- Lower skin of a spraying drone's centre frame; an equal load runs in an upper skin 38 mm above.
- Datum: craft centre, nose toward −y; all positions in mm.
- Arm blocks at (±60.1, −246), 30° off the cross axis, and (±110.9, 173.5), 40° off it. Each has four M4 threads, 54 along the arm by 36.
- Webs at (±111, −212) and (0, 182): two M4 threads each, 36 apart, at 57°, 123° and 0° to x.
- Side rails at x ±135.2: M4 at y −108, −40, 28 and 137; M6 leg bolts at y −175 and 95.
- Circuit board centred at (0, −40), on four 4.2 mm press-in posts, 112 by 118 apart.
- Leads drop through 26 by 72 openings at (±106, −52).
- Each arm brings up to 67 N m of bending.
- As light as possible; damp air; 150 a year.

An arm's 67 N m becomes push and pull in the two skins: 67 N m / 39 mm = 1.7 kN. Shared by a block's four screws, that is 430 N each, and 430 / (4 × 1.2) = 90 MPa on the edge of a hole in 1.2 mm sheet. 7075 carries this easily, so the sheet can stay thin. It is laser cut flat and anodised. With 150 a year and this many holes, no tool is worth making.

The outline, 308 by 501 mm, runs just outside the fixings. Whatever lies between the load paths is cut away: two large bays, a 110 by 88 window under the board and a 34 mm square under each arm block. Strips of 36 and 30 mm remain before and behind the board's window and carry its posts. Windows of 36 by 92 mm let the leads drop without touching an edge. All inside corners have a radius of 8 or 10 mm, so that cracks don't start there.

CAD program (build123d, mm):

```python
"""Lower plate."""

import math
from build123d import *

ARM_Z, MOTOR_XY, FRONT_SWEEP, REAR_SWEEP = 476, 500, 30, 40
CLEARANCE = {3: 3.4, 4: 4.5, 5: 5.5, 6: 6.6}
PLATE_T, PLATE_Z = 1.2, 19
PLATE_OUTLINE = [(20, -272), (76, -286), (112, -236), (149, -196), (154, 175), (119, 217), (100, 214), (70, 200)]
PLATE_CORNER, WINDOW_CORNER, BLOCK_WINDOW = 8, 10, 34
LOWER_BAYS = [[(50, -180), (95, -160), (95, -120)], [(105, 34), (105, 105), (40, 160)]]
LOWER_WINDOWS = [(104, -52, 36, 92), (-104, -52, 36, 92), (0, -40, 110, 88)]
BLOCK_X = -508
BLOCK_LENGTH = 62
BLOCK_END = 8
BLOCK_BOLT_Y = 18
BLOCK_ENDS = ((BLOCK_END - BLOCK_LENGTH) / 2, (BLOCK_LENGTH - BLOCK_END) / 2)
WEBS = [(111, -212, 57), (-111, -212, 123), (0, 182, 0)]
RAIL_SCREW_YS = (-108, -40, 28, 137)
BOARD_Y = -40
BOARD_HOLES = (112, 118)
STANDOFF_D = 4.2
SKID_X = 282
GEAR_Y = -40
FOAM_D = 34
SKID_Z = FOAM_D / 2
LEG_SPLAY = 18.5
LEG_PITCH = 270
LEG_YS = (GEAR_Y - LEG_PITCH / 2, GEAR_Y + LEG_PITCH / 2)
FRAME_UNDER = ARM_Z - PLATE_Z - PLATE_T


def leg_x(z):
    return SKID_X - (z - SKID_Z) * math.tan(math.radians(LEG_SPLAY))


ARM_ANGLES = (-FRONT_SWEEP, REAR_SWEEP, 180 - REAR_SWEEP, 180 + FRONT_SWEEP)
ARM_PLANS = [Pos(x * MOTOR_XY, y * MOTOR_XY) * Rot(0, 0, a) for (x, y), a in zip(((1, -1), (1, 1), (-1, 1), (-1, -1)), ARM_ANGLES)]
BLOCK_PLANS = [arm * Pos(BLOCK_X) for arm in ARM_PLANS]
BLOCK_HOLES, WEB_HOLES = ([(x, y) for x in xs for y in (-BLOCK_BOLT_Y, BLOCK_BOLT_Y)] for xs in (BLOCK_ENDS, [0]))
WEB_PLANS = [Pos(x, y) * Rot(0, 0, heading - 90) for x, y, heading in WEBS]
FRAME_BOLTS = [*(block * Pos(at) for block in BLOCK_PLANS for at in BLOCK_HOLES), *(web * Pos(at) for web in WEB_PLANS for at in WEB_HOLES)]
RAIL_X = leg_x(FRAME_UNDER)
LEG_TOPS, RAIL_SCREWS = ([(side * RAIL_X, y) for side in (1, -1) for y in ys] for ys in (LEG_YS, RAIL_SCREW_YS))
BOARD_POSTS = [(x * BOARD_HOLES[0] / 2, y * BOARD_HOLES[1] / 2) for x in (-1, 1) for y in (-1, 1)]


def both_halves(half):
    return [*half, *((-x, y) for x, y in half[::-1])]


bays = LOWER_BAYS
windows = LOWER_WINDOWS
holes = [(CLEARANCE[4], FRAME_BOLTS), (STANDOFF_D, [(x, BOARD_Y + y) for x, y in BOARD_POSTS])]

with BuildPart() as plate:
    with BuildSketch() as flat:
        Polygon(*both_halves(PLATE_OUTLINE), align=None)
        for half in bays:
            Polygon(*both_halves(half), align=None, mode=Mode.SUBTRACT)
        fillet(flat.vertices(), PLATE_CORNER)
        for place, width, length in [*(((x, y), width, length) for x, y, width, length in windows), *((block, BLOCK_WINDOW, BLOCK_WINDOW) for block in BLOCK_PLANS)]:
            with Locations(place):
                RectangleRounded(width, length, WINDOW_CORNER, mode=Mode.SUBTRACT)
        for d, places in [(CLEARANCE[4], RAIL_SCREWS), (CLEARANCE[6], LEG_TOPS), *holes]:
            with Locations(*places):
                Circle(d / 2, mode=Mode.SUBTRACT)
    extrude(amount=PLATE_T)

result = plate.part
```
